- A blue plate that closes the pocket in the top of a pipette's finger hook and shows the volume's colour code.
- Datum: X from the pipette's axis, Z from the handle's lower end.
- Pocket: 18.5 x 11 mm at Z 113, corner radius 4.5 mm, centred at X 20.75; its walls lean outward by 0.6°, which makes it 18.65 x 11.15 mm at Z 120. Its floor rises to Z 118 at most.
- Two cross ribs, 13 mm apart, carry the plate; their tops are cut to suit it.
- The hook's top line runs through X 14, Z 121.7; X 22.8, Z 121.6; X 28.4, Z 119.2.
- A boss in the pocket ends at Z 119.3. It has a slot from X 19.8 to 21.6, 2.6 mm wide. Beside the slot, at X 21.6, is a ledge facing down at Z 117.8.
- Fitted by hand from above, once, without tools or glue.
- Wiped with 70 % ethanol; 100,000 a year.

The plate is fitted once, by a push, so it needs a snap and a material that forgives the bending. Polypropylene does, takes the blue colour and stands ethanol. It is injection moulded.

The plate is 1.8 mm thick and curved like the hook, and stands 0.7 to 1 mm proud of it. It has about 0.1 mm of clearance all round in the pocket, so the gap hardly shows.

One clip hangs from its underside into the boss: 0.8 mm thick, 1.4 mm wide, with a 0.5 mm barb that catches under the ledge with 0.2 mm to spare. Over about 3.3 mm of free length the barb has to give way by 0.45 mm, so the strain is 1.5 x 0.8 x 0.45 / 3.3² = 5 %, which polypropylene bears for a single snap. The slot leaves 0.95 mm behind the clip for that movement.

CAD program (build123d, mm):

```python
"""Hook insert."""

from build123d import *

PLAY = 0.2
HALF = 12
LAND_X = 21.6
LAND_Z = 117.8
CLIP_T = 0.8
CLIP_W = 1.4
POCKET_X, POCKET_L, POCKET_W, POCKET_R = 20.75, 18.5, 11, 4.5
INSERT_TOP, INSERT_T = [(10.5, 121.8), (19.5, 122.9), (31, 118)], 1.8
INSERT_UNDER = [(x, z - INSERT_T) for x, z in INSERT_TOP]
BARB = 0.5
BARB_H = 0.6
CAP_Z = 136
CAL_Z = 104.5


def outline(*points, plane=Plane.XZ):
    """A closed outline, by default in the plane through the axis and the hook."""
    with BuildSketch(plane) as sketch:
        with BuildLine():
            Polyline(*points, close=True)
        make_face()
    return sketch.sketch


def over_arc(points, top):
    """The side outline between an arc and a height above it."""
    with BuildSketch(Plane.XZ) as sketch:
        with BuildLine():
            ThreePointArc(*points)
            Polyline(points[2], (points[2][0], top), (points[0][0], top), points[0])
        make_face()
    return sketch.sketch


def pocket_section(z, inset=0.0):
    with BuildSketch(Plane.XY.offset(z)) as sketch:
        with Locations((POCKET_X, 0)):
            RectangleRounded(POCKET_L - 2 * inset, POCKET_W - 2 * inset, POCKET_R - inset)
    return sketch.sketch


with BuildPart() as insert:
    extrude(over_arc(INSERT_UNDER, CAP_Z), HALF, both=True)
    extrude(over_arc(INSERT_TOP, CAP_Z), HALF, both=True, mode=Mode.SUBTRACT)
    extrude(pocket_section(CAL_Z, PLAY / 4), CAP_Z - CAL_Z, mode=Mode.INTERSECT)
    face, catch, root = LAND_X - PLAY / 4, LAND_Z - PLAY, INSERT_TOP[1][1] - INSERT_T / 2
    clip = outline((face, root), (face, catch), (face + BARB, catch), (face, catch - BARB_H), (face - CLIP_T, catch - BARB_H), (face - CLIP_T, root))
    extrude(clip, CLIP_W / 2, both=True)

result = insert.part
```
